In a robot's elbow, four motor leads pass through the hollow gear unit that rolls the forearm. Something must keep them off its fast inner bore.

- The slow output has a 36 mm bore with a counterbore 44.1 mm across and 2 mm deep in its end face, which is the datum.
- From 13 to 67 mm behind that face, the input and its pulley carry on the same 36 mm bore, and spin at up to 3,300 rpm.
- A flange with a 32 mm bore is later screwed flat against the end face.
- A 20 mm plug goes through first. A 14.5 mm plug then passes beside two 6 mm leads.
- The unit is sealed and greased for life. Its bearing must not be loaded during fitting.
- The part should turn with the output.
- 100 a year.

The second plug and the leads beside it need at most 14.5 + 12 = 26.5 mm, so the bore is 29. A 2 mm wall makes the outside 33 mm and leaves 1.5 mm all round to the spinning bore. The tube is 92 mm long and ends 25 mm past the pulley, so the leads cannot touch it where they bend away.

It is turned from C45 from both ends and blackened. No seal runs on it, so it is neither hardened nor ground.

A press fit would push on the unit's bearing. The collar is therefore 35.96 mm in the 36 mm bore and slips in by hand. A 44 × 2 mm flange fills the counterbore, and the next flange traps it there. An O-ring in a 2.5 mm groove behind the flange grips the bore and takes the tube round with the output. The bore has a 1 mm chamfer at both ends, free of burrs. At the far end the leads bend away and the tube turns against them, and a sharp edge there can cut their insulation.

CAD program (FreeCAD, mm):

```python
"""J4 guide tube. It slips into the sealed unit by hand, so that no press loads the bearing; the roll flange keeps it in, and its O-ring turns it."""

import FreeCAD as App
import Part
from FreeCAD import Vector

LEAD = 0.5
PLAY = 0.04
CORD = 2
SQUEEZED = 0.8
GROOVE = 2.5
J4_REDUCER_BORE = 36
TUBE_FLANGE = 2
TUBE_WALL = 2
TUBE_GAP = 1.5
ELBOW_TUBE = 92
TUBE_NECK = 12.5


def spun(profile):
    """A solid of revolution about z from (diameter, level) corners."""
    points = [Vector(d / 2, 0, z) for d, z in profile]
    face = Part.Face(Part.makePolygon(points + points[:1]))
    return face.revolve(Vector(0, 0, 0), Vector(0, 0, 1), 360)


def tube_d(bore):
    return round(bore - 2 * TUBE_GAP)


def groove_d(seat):
    return seat - 2 * SQUEEZED * CORD


bore = J4_REDUCER_BORE
length = ELBOW_TUBE
oversize = -PLAY

outside, inside, root, collar, edge = tube_d(bore), tube_d(bore) - 2 * TUBE_WALL, groove_d(bore), bore + oversize, TUBE_FLANGE + GROOVE
tube = spun([(inside + 2, 0), (bore + 8, 0), (bore + 8, TUBE_FLANGE), (root, TUBE_FLANGE), (root, edge), (collar, edge), (collar, TUBE_NECK - 1), (collar - 1, TUBE_NECK), (outside, TUBE_NECK),
             (outside, length - LEAD), (outside - 1, length), (inside + 2, length), (inside, length - 1), (inside, 1)])  # both ends of the bore are chamfered for the leads, free of burrs

result = tube
Part.show(result)
```
